All cables and hoses of a welding robot plug in at this plate, which closes a box at the back of its base. The box's rim is about 297 × 131 mm, from 13.6 to 144.4 mm above the floor, with six M4 threads at y = 0 and ±141, z = 21 and 137. Positions are in mm from the centre line and the floor. Two heavy-duty sockets sit at (104, 85) and (48, 85); each needs a 35 × 86 opening and four M4 screws on 32 × 103. An M24 socket sits at (−96, 55), an M20 at (−68, 110) and M16 fittings at (−97, 114), (−122, 114) and (−122, 88). A battery unit 64 wide and 73 high must pass at (−15, 79), behind a hatch with screw holes on 60 × 91. Plugs are pulled by hand, amid dust and spatter. Make 400 a year.

Every opening lies in one plane, so this is a flat sheet. Laser cutting makes the outline and all the large cut-outs without tools. Mild steel S235 is enough for hand forces on plugs.

The 4.76 mm thickness is chosen for the threads. Twelve M4 screws for the sockets and hatch go straight into the plate and find almost six turns, so these screws need no loose nuts behind it. These small holes are drilled and tapped in a jig.

The outline stands about 0.6 mm over the box's rim all round, so the whole rim is covered. The holes for the M16, M20 and M24 fittings are 0.4 mm over their threads. The battery opening is 68 × 78 mm and leaves at least 2 mm round the unit, which comes out with the other wiring left alone. Between the two heavy-duty sockets 21 mm of sheet remains. The plate is tumbled to break its edges and then coated.

The model, in FreeCAD:

```python
"""Connector plate."""

import FreeCAD as App
import Part
from FreeCAD import Vector

X = Vector(1, 0, 0)
PLATE = 4.76
CLEAR = {3: 3.4, 4: 4.5, 5: 5.5, 6: 6.6, 8: 9, 10: 11, 12: 13.5, 14: 15.5, 16: 18}


def corners(w, h, x=0, y=0):
    return [(x + w / 2, y - h / 2), (x + w / 2, y + h / 2), (x - w / 2, y + h / 2), (x - w / 2, y - h / 2)]


def oblong(y0, y1, z0, z1, r):
    """A block as thick as the plate, with its corners rounded."""
    block = Part.makeBox(PLATE, y1 - y0, z1 - z0, Vector(PLATE_OUT, y0, z0))
    return block.makeFillet(r, [e for e in block.Edges if e.BoundBox.XLength > PLATE / 2])


TUNNEL_HALF = 150
TUNNEL_TOP = 146
BOX_X = -290
BOX_Z = 12
PLATE_OUT = BOX_X - PLATE
PLATE_SCREWS = [(y, z) for y in (-141, 0, 141) for z in (21, 137)]
HEAVY_SOCKETS, HEAVY_SCREWS, HEAVY_CUTOUT = [(104, 85), (48, 85)], corners(32, 103), (35, 86)  # size 16B: power and brakes, encoders and signals
WELD_SOCKET, SPARE_SOCKET, AIR_INLETS, GAS_INLET = (-96, 55), (-68, 110), [(-97, 114), (-122, 114)], (-122, 88)  # M24, M20 and M16 bulkheads
HATCH_Y = -15
HATCH_Z = 79
HATCH_MOUTH = (68, 78)
HATCH_SCREWS = corners(60, 91, HATCH_Y, HATCH_Z)


def shifted(spots, x, y):
    return [(a + x, b + y) for a, b in spots]


def window(size, y, z):
    wide, high = size
    return oblong(y - wide / 2, y + wide / 2, z - high / 2, z + high / 2, 2)


PLATE_HOLES = [
    (PLATE_SCREWS, CLEAR[4]),  # box screws
    ([s for at in HEAVY_SOCKETS for s in shifted(HEAVY_SCREWS, *at)], 4),  # socket screws
    (HATCH_SCREWS, 4),  # hatch screws
    ([WELD_SOCKET], 24.4),
    ([SPARE_SOCKET], 20.4),
    (AIR_INLETS + [GAS_INLET], 16.4),
]

plate = oblong(-TUNNEL_HALF + 1, TUNNEL_HALF - 1, BOX_Z + 1, TUNNEL_TOP - 1, 10 - 1)

cutters = [window(HEAVY_CUTOUT, y, z) for y, z in HEAVY_SOCKETS]
cutters.append(window(HATCH_MOUTH, HATCH_Y, HATCH_Z))
for spots, d in PLATE_HOLES:
    for y, z in spots:
        cutters.append(Part.makeCylinder(d / 2, PLATE + 2, Vector(PLATE_OUT - 1, y, z), X))

result = plate.cut(cutters)
Part.show(result)
```
